Design the motor-side half of a gearbox that turns a sweeping brush. Datum: the output axis at the motor's mounting face, gears on the plus side.

On one line from the output lie the second gear (15.6 mm), the first (30.6) and the motor (45.6). The motor has a 6.4 mm boss and two M2.5 holes, 8.5 mm either side of the line. Both gears are 24.7 mm across and turn on 2 mm steel pins that start at +1; their undersides run at +7 and +3. The output wheel is 24.8 mm across, with an acetal journal of 3.9 mm from +1 to a shoulder at +5.1. A cover closes the case at +16.2 and will match your holes.

The chassis supports it at +2, on 6 mm bosses that take 2.9 mm thread-forming screws: 23.5 mm beyond the output, and 24 mm toward the motor, 19.5 mm aside. In right-hand drives that is one side, in left-hand drives the other. Peak torque is 0.15 N m. Damp, dusty. 100,000 a year for both hands.

One case should serve both hands, so it has three ears although each drive uses only two. That saves a second mould for one small lug.

I mould it in nylon. It is tough, and the acetal journal runs in it dry, so the output needs no bush at this end. Nylon swells in the damp, so the bore leaves at least 0.14 mm of play on the journal.

The case is an oblong tub with a 2 mm floor and walls of 1.6 to 2 mm. Posts rise to 0.2 mm below each gear, and a third to 0.1 mm below the output's shoulder, so they also set the gears' heights. The gear pins stand in blind holes of 2.05 mm and cannot fall through.

Three bosses take the cover's screws. They are cored from both ends, which avoids thick plastic and long core pins. Everything faces one way or the other along the axis, so a plain two-plate mould makes it.

The part in build123d (millimetres):

```python
"""Brush gearcase."""

import math
from build123d import *

DRAFT, LEAST_DRAFT = 0.7, 0.55


def polar(radius, angle, centre=(0, 0)):
    return centre[0] + radius * math.cos(math.radians(angle)), centre[1] + radius * math.sin(math.radians(angle))


def heading(a, b):
    return math.degrees(math.atan2(b[1] - a[1], b[0] - a[0]))


WALL = 2
HEAVY, LARGE, SMALL, TINY = 3.5, 2.9, 2.2, 1.7  # thread-forming screws
PILOT = {HEAVY: 2.8, LARGE: 2.3, SMALL: 1.7, TINY: 1.3}
CLEAR = {LARGE: 3.2, SMALL: 2.5}
BOSS = {HEAVY: 7.2, LARGE: 6, SMALL: 4.8, TINY: 3.6}
LEAD_IN = 0.3                                 # chamfer at the mouth of a seat
BLEND = 1
PINION, WHEEL_TEETH, BRUSH_TEETH = 12, 48, 40
FINE, COARSE = 0.5, 0.6                       # modules
STAGE = FINE * (PINION + WHEEL_TEETH) / 2
LAYER_A = (3, 6)
LAYER_B = (7, 10.5)
CASE_WALL, CASE_DEPTH = 1.8, 16.2
PIN_SEAT = 2.05
PIN_FLOOR = 1
CAN_SCREWS = 8.5
CAN_BOSS = 6.4
BRUSH_CASE_SCREWS = [(16.4, 0), (-38, 16.5), (-38, -16.5)]
BRUSH_EARS = [(23.5, 0), (-24, -19.5), (-24, 19.5)]
ADD = Mode.ADD
CUT = Mode.SUBTRACT


def discs(points, d):
    with BuildSketch(mode=Mode.PRIVATE) as s:
        with Locations(*points):
            Circle(d / 2)
    return s.sketch


def wrap(circles, grow=0):
    """The outline of a band stretched round circles (centre, radius), listed anticlockwise."""
    circles = [(c, r + grow) for c, r in circles]
    pairs = list(zip(circles, circles[1:] + circles[:1]))
    ways = [heading(a, b) - math.degrees(math.acos((ra - rb) / math.dist(a, b))) for (a, ra), (b, rb) in pairs]
    edges = []
    for k, ((a, ra), (b, rb)) in enumerate(pairs):
        before, way = ways[k - 1], ways[k]
        edges += [Edge.make_three_point_arc(polar(ra, before, a), polar(ra, before + (way - before) % 360 / 2, a), polar(ra, way, a)),
                  Edge.make_line(polar(ra, way, a), polar(rb, way, b))]
    return Sketch([Face(Wire(edges))])


def pad(sketch, z0, z1, draft=DRAFT, mode=ADD, on=Plane.XY):
    """Extrudes a sketch that has its full size at height z0 and narrows by the draft toward z1."""
    solids = []
    for face in sketch.faces():
        face = on.offset(z0) * face
        way = on.z_dir * (z1 - z0)
        if face.normal_at().dot(way) < 0:
            face = -face
        solids.append(Solid.extrude_taper(face, way, draft) if draft else Solid.extrude(face, way))
    add(solids, mode=mode)


def pocket(sketch, z0, z1, draft=DRAFT, on=Plane.XY):
    pad(sketch, z0, z1, draft, CUT, on)


def slab(sketch, z0, z1, mode=ADD, on=Plane.XY):
    """A straight extrusion, for sheet, thin walls and bought parts."""
    pad(sketch, z0, z1, 0, mode, on)


def window(sketch, z0, z1, on=Plane.XY):
    pad(sketch, z0, z1, 0, CUT, on)


def holes(points, d, z0, z1, on=Plane.XY):
    window(discs(points, d), z0, z1, on)


def lead_ins(points, d, mouth, way, on=Plane.XY):
    """Chamfers holes that open at the height mouth and run in along way."""
    pocket(discs(points, d + 2 * LEAD_IN), mouth, mouth + way * LEAD_IN, 45, on)


def level(shape, z, on=Plane.XY):
    """The edges that lie at the height z."""
    return shape.edges().filter_by(lambda edge: all(abs(on.to_local_coords(edge @ u).Z - z) < 0.001 for u in (0, 0.3, 0.7)))


def hollow(sketch, z0, z1, radius=BLEND, draft=DRAFT, on=Plane.XY):
    """A pocket whose floor is rounded into its walls."""
    with BuildPart(mode=Mode.PRIVATE) as room:
        pad(sketch, z0, z1, draft, on=on)
        fillet(level(room, z1, on), radius)
    add(room.part, mode=CUT)


def meshed(driver, driver_turn, driver_teeth, follower, follower_teeth):
    """The angle at which a follower's teeth stand between its driver's."""
    line = heading(driver, follower)
    return line + 180 + (180 + (line - driver_turn) * driver_teeth) / follower_teeth


def train(output_teeth):
    """Axes of output, second cluster, first cluster and motor, and the angle of each in mesh."""
    last = COARSE * (PINION + output_teeth) / 2
    axes = [(0, 0), (-last, 0), (-last - STAGE, 0), (-last - 2 * STAGE, 0)]
    first = meshed(axes[3], 0, PINION, axes[2], WHEEL_TEETH)
    second = meshed(axes[2], first, PINION, axes[1], WHEEL_TEETH)
    return axes, [meshed(axes[1], second, PINION, axes[0], output_teeth), second, first, 0]


def case_room(output_teeth):
    axes = train(output_teeth)[0]
    return [(axes[0], max(COARSE * (output_teeth / 2 + 1) + 0.7, 13.6)), (axes[3], 12.3 if output_teeth == WHEEL_TEETH else 13)]


def cover_holes(screws, depth):
    """Pilot holes for a gearcase's cover, cored out from the other side."""
    pocket(discs(screws, PILOT[SMALL] + 0.05), depth, depth - 5.6, LEAST_DRAFT)
    pocket(discs(screws, 2.4), 0, depth - 7)


def gearcase(output_teeth, screws):
    """The tub that carries the motor and one end of each gear pin."""
    axes, room = train(output_teeth)[0], case_room(output_teeth)
    pad(wrap(room, CASE_WALL + 0.1), 0, CASE_DEPTH)
    pad(discs(screws, BOSS[SMALL] + 0.2), 0, CASE_DEPTH)
    hollow(wrap(room, 0.1), CASE_DEPTH, WALL)
    cover_holes(screws, CASE_DEPTH)
    pad(discs([axes[1]], 4.3), WALL, LAYER_B[0] - 0.2)
    slab(discs([axes[2]], 4.3), WALL, LAYER_A[0] - 0.2)
    holes(axes[1:3], PIN_SEAT, PIN_FLOOR, LAYER_B[0])
    for axis, layer in zip(axes[1:3], (LAYER_B, LAYER_A)):
        lead_ins([axis], PIN_SEAT, layer[0] - 0.2, -1)
    holes([axes[3]], CAN_BOSS + 0.1, 0, WALL)
    holes([(axes[3][0], s * CAN_SCREWS) for s in (1, -1)], 2.8, 0, WALL)


def make_brush_case():
    with BuildPart() as p:
        for x, y in BRUSH_EARS:
            slab(wrap([((x, y), 3.8), ((min(x, 8), y / 2), 5)]), 0, WALL)
        gearcase(BRUSH_TEETH, BRUSH_CASE_SCREWS)
        holes(BRUSH_EARS, CLEAR[LARGE], 0, WALL)
        pad(discs([(0, 0)], 7.6), WALL, 5)
        pocket(discs([(0, 0)], 4.12), 5, 0, LEAST_DRAFT)
        lead_ins([(0, 0)], 4.12, 5, -1)
    return p.part


cached = {}


def piece(make, *sizes):
    return cached.get((make, sizes)) or cached.setdefault((make, sizes), make(*sizes))


result = piece(make_brush_case, *())
```
